- Lets a full spray tank stand on the ground when it is out of its drone.
- Datum: the axis of an M4 threaded insert in the tank's flat underside, near a corner. The insert is closed and takes about 8 mm of screw.
- The tank's lower edges and its corners are rounded at 14 mm, so the underside is flat only to 11 mm outward of the datum across the tank, and to 9.5 mm along it.
- The tank's sides lie 25 mm outward of the datum across the tank, and 23.8 mm along it. Nothing may stand out past them, as the tank passes through a close opening.
- In the middle of the underside an outlet hangs 25 mm down and must stay off the ground, also on rough soil.
- Tank and liquid weigh 12 kg. Set down hard at 3 g on two feet, each takes 177 N.
- Four corners, ideally with one kind of part.
- Mud and crop chemicals; 1,600 a year.

The outlet sets the height: at 41 mm the foot leaves 16 mm under it. I mould it in polypropylene, which stands the chemicals and is cheap at 1,600 a year.

It is a hollow, tapered box, 30 mm square at the tank and 28 mm square at the sole, with its outer corner cut off. All four faces are nearly upright. The outer ones stand 9 mm from the screw's axis at the tank and 8 mm at the sole, so the foot stays 16 mm and 14.8 mm inside the tank's sides. It is the same in both directions, so one part turned by quarter turns fits every corner.

The walls are 2.2 mm. All four bear on the flat of the tank, and round the sole they give over 200 mm², so 177 N is less than 1 MPa. Set down on an outer edge alone, the foot takes it on 23 mm of wall, about 50 mm², at 3.5 MPa. The box is open toward the tank and draws straight off its core.

The flat sets the outer faces, and it costs stability: with faces 20 mm from the axis at the tank, the soles would stand 11 mm further out on each side. But those two walls would miss the tank: its edge rounds away, and they would end 3.3 and 4.5 mm short of it. Set down on its outer edge, such a foot would pass 177 N to the boss across 10 mm of floor: 1,770 N mm on a strip 28 mm wide and 2.2 mm thick is nearly 80 MPa, and polypropylene yields near 30. Mud and chemicals would also run in through the gap. At 9 mm the walls close on the flat, and a 5 mm drain in the sole lets out what still seeps in under the rim.

A boss in the outer corner takes the screw from below, and runs into both outer walls. With the box's corner cut off, the plastic there is about 5 mm thick; a full corner would be over 8 mm, and would sink and cool slowly. Even 5 mm sinks a little beside walls of 2.2 mm and sets the cooling time, which a foot at 1,600 a year can bear. Its bore, about 9 mm wide, runs up to a 3 mm shelf with a 4.5 mm hole, so a short M4 x 10 screw is enough and its head stays clear of the ground.

CAD program (FreeCAD, mm):

```python
"""Tank foot."""

import math
import FreeCAD as App
import Part
from FreeCAD import Vector

WALL = 3
STAND_H = 41
STAND_TOP = (-21, 9)  # inner and outer faces from the screw's axis; the tank is flat only to 9.5
STAND_SOLE = (-20, 8)
STAND_CUT = 5  # off the outer corner, which the boss fills


def ring(points):
    return Part.makePolygon(points + points[:1])


def faceted(top, sole):
    """The body between two outlines with parallel sides."""
    outlines = [ring(top), ring(sole[::-1])]
    for i in range(len(top)):
        outlines.append(ring([top[i - 1], sole[i - 1], sole[i], top[i]]))
    return Part.Solid(Part.Shell([Part.Face(outline) for outline in outlines]))


def stand(wall=0.0):
    """A foot under the tank's corner toward +x and +y, each facet but the top moved in by the wall."""
    lean = (STAND_TOP[1] - STAND_SOLE[1]) / STAND_H
    side = wall * math.hypot(1, lean)
    slant = wall * math.hypot(1, 1, 2 * lean)
    outlines = []
    for z in (0, wall - STAND_H):
        near = STAND_TOP[0] - lean * z + side
        outer = STAND_TOP[1] + lean * z
        far = outer - side
        cut = 2 * outer - STAND_CUT - slant - far
        outlines.append([Vector(x, y, z) for x, y in
                         ((near, near), (far, near), (far, cut), (cut, far), (near, far))])
    return faceted(*outlines)


def boss():
    """It takes the screw, and runs on into the two outer walls."""
    far = STAND_TOP[1]
    return faceted(*[[Vector(x, y, z) for x, y in
                      ((-r, far), (-r, -0.4 * r), (-0.4 * r, -r), (far, -r), (far, far))]
                     for r, z in ((6.2, 0), (6.7, 1 - STAND_H))])


foot = stand().cut(stand(2.2))
foot = foot.fuse(boss().common(stand(0.5))).removeSplitter()
foot = foot.cut(Part.makeCone(9 / 2, 8.2 / 2, STAND_H - WALL, Vector(0, 0, -STAND_H)))
foot = foot.cut(Part.makeCylinder(4.5 / 2, WALL, Vector(0, 0, -WALL)))
foot = foot.cut(Part.makeCylinder(5 / 2, WALL, Vector(-12, -12, -STAND_H)))  # drain

result = foot.removeSplitter()
Part.show(result)
```
